The load deck of an outdoor carrier is made of two welded aluminium lids. Each has three of these beams under its skin to carry the payload across a hatch.

- The beam lies under the lid's skin and is welded to it.
- Two side rails, 15 mm high, also lie under the skin. Their inner faces are 664 mm apart, and the beam's ends are welded to them.
- The rails rest on the deck along two lines 694 mm apart.
- The hatch below is 670 mm wide, and the beam may hang into it. Cables leave 60 mm free below the skin.
- Load: 300 kg may stand on one lid. Shared by three beams and doubled for jolts, that is 1960 N at mid-span.
- The lid is powder coated after welding, so no closed cavities.
- Lids are lifted by hand; keep it light.
- 360 a year.

Bending at mid-span is 1960 × 694/4 = 340,000 N mm. A box section as low as the rails, 30 x 15 x 2 mm, would see about 460 MPa on its own, far beyond what 6063-T6 can bear. Depth is free here, since the hatch lies open below, so the beam is 40 mm deep. Its section modulus is then 2946 mm³ and the stress 115 MPa.

It is plain box section, 30 x 40 mm with 2 mm walls, sawn square to 664 mm. It fits between the rails and leaves 3 mm to each edge of the hatch.

There are no holes. Welds soften this alloy, and they all lie at the top and at the ends. The lower face, where the tension is greatest, stays untouched. The beam is deeper than the rails, so each end stays open for 23 mm below them. That vents the box for welding and coating.

The model, in build123d:

```python
"""Lid beam. Its ends stay open below the rails, and no weld or hole weakens its lower face."""

from build123d import *

LID_SCREW_X = 347
RAIL_W = 30
RAIL_WALL = 2
BEAM_H = 40
RIB_L = 2 * LID_SCREW_X - RAIL_W


def rail_section(height):
    with BuildSketch(Plane.YZ) as section:
        Rectangle(RAIL_W, height)
        Rectangle(RAIL_W - 2 * RAIL_WALL, height - 2 * RAIL_WALL, mode=Mode.SUBTRACT)
    return section.sketch


with BuildPart() as beam:
    extrude(rail_section(BEAM_H), amount=RIB_L / 2, both=True)

result = beam.part
```
